Two bricks carry one side of a toy tank's deck, and each is held down only by its studs. A tie is wanted so that neither can lift or tip alone.

- The bricks stand 48 mm apart between centres, each 7.8 mm thick along the tie.
- Each has a cross-shaped hole on the tie's line: arms 1.88 mm wide, 4.8 mm over the tips, with small ribs that grip a 4.75 mm axle.
- The tie goes in from one end by hand, must stop at the right depth, and must come out again without a tool.
- Beyond the far brick there is 12 mm of free room.
- Load: if one brick lets go while the tank is lifted, 1.8 N hangs on its end.
- Needed: 100,000 a year.

From outer face to outer face the bricks measure 55.8 mm. I make the cross axle 62.9 mm long under a round head, so about 7 mm stands out at the far side. Pressing that tip backs the head off the first brick far enough to take hold of it.

The head is 6 mm across and 0.9 mm thick. It cannot enter the 4.8 mm hole, so it sets the depth. The arms are 1.84 mm thick and 4.75 mm over the tips, and the far end is chamfered to find the second hole.

If one brick hangs free, its 1.8 N acts 44 mm from the other's face: 79 N mm on a section modulus of 7.0 mm³, or 11 MPa. Acetal takes that easily and slides well through the ribs. Steel would add mass for nothing. The mould parts through two of the arms, so no side action is needed.

CAD program (build123d, mm):

```python
"""Stop axle 8."""

import functools
from build123d import *

PITCH = 8
SEAM = 0.1  # each element stays this far inside its grid cell
AXLE_ARM, AXLE = 1.84, 4.75  # an axle's arms and tips
COLLAR_D = 6
AXLE_HEAD = 0.9
UP = (Align.CENTER, Align.CENTER, Align.MIN)


def turned(*points):
    """A body of revolution about z through (radius, z) points."""
    with BuildPart() as part:
        with BuildSketch(Plane.XZ):
            Polygon(*points, align=None)
        revolve(axis=Axis.Z)
    return part.part


def cross(arm, tips):
    with BuildSketch() as sketch:
        Rectangle(tips + 1, arm)
        Rectangle(arm, tips + 1)
        Circle(tips / 2, mode=Mode.INTERSECT)
    return sketch.sketch


@functools.cache
def axle_length(low, high):
    """A cross axle along z with chamfered tips."""
    with BuildPart() as part:
        extrude(Plane.XY.offset(low) * cross(AXLE_ARM, AXLE), amount=high - low)
        add(turned((0, low), (1.9, low), (2.5, low + 0.6), (2.5, high - 0.6), (1.9, high), (0, high)), mode=Mode.INTERSECT)
    return part.part


pitches = 8

with BuildPart() as part:
    Cylinder(COLLAR_D / 2, AXLE_HEAD, align=UP)
    add(axle_length(1 + SEAM - pitches * PITCH, 0.7))

result = part.part
```
